A camera cradle tilts on two short shafts, one at each side of a drone's gimbal. Each shaft needs a housing for its bearings.

- The housing sits between two side plates whose inner faces are 12 mm apart. M3 screws come through both, 12 mm above and below the shaft's axis.
- The shaft is 5 mm, in bearings 13 mm outside and 4 mm wide. The plates' holes are 9.5 mm, so they can keep the bearings in.
- Cradle and belt overhang: the belt pulls up to 105 N, 7.5 mm beyond the housing's inner face.
- A 3 mm stop pin sweeps past on a 20 mm radius and reaches 0.5 mm into the housing's space, so stay within 18.5 mm of the axis.
- The side plates are 25.8 mm wide.
- Yearly need: 120.

The load hangs outside the bearings, so one alone would let the shaft tip. The 12 mm between the plates holds two, pushed to the ends with a spacer ring between them. Their centres are then 8 mm apart, and the inner one carries 105 × (9.5 + 8) / 8 = 230 N.

Both must share one axis, so a single 13 mm bore runs straight through and is milled in one setting. It has no shoulder, because the side plates close both ends. A 0.3 mm lead-in at one face starts the bearings square.

The block is 6061-T6, 18 mm wide with round ends and 36 mm long. That leaves 2.5 mm of wall beside the bore and 4 mm between bore and screw threads. The ends stop at 18 mm from the axis, 0.5 mm short of the sweeping pin. The M3 threads go right through and take screws from both plates.

CAD program (build123d, mm):

```python
"""Bearing block. Between the cheek plates, which keep a pair of bearings in its one bore: the cradle and the belt's pull overhang them."""

from build123d import *

CHEEK_GAP = 12
BLOCK_W, BLOCK_L, EARS = 18, 36, 24
TILT_BEARING = (5, 7.6, 13, 4)
DOWN = (Align.CENTER, Align.CENTER, Align.MAX)
CUT = Mode.SUBTRACT


def holes(points, d):
    with BuildSketch(mode=Mode.PRIVATE) as sketch:
        with Locations(*points):
            Circle(d / 2)
    return sketch.sketch


with BuildPart() as block:
    with BuildSketch():
        SlotOverall(BLOCK_L, BLOCK_W, rotation=90)
        Circle(TILT_BEARING[2] / 2, mode=CUT)
        add(holes([(0, -EARS / 2), (0, EARS / 2)], 3), mode=CUT)
    extrude(amount=CHEEK_GAP)
    with Locations((0, 0, CHEEK_GAP)):
        Cone(TILT_BEARING[2] / 2, TILT_BEARING[2] / 2 + 0.3, 0.3, align=DOWN, mode=CUT)

result = block.part
```
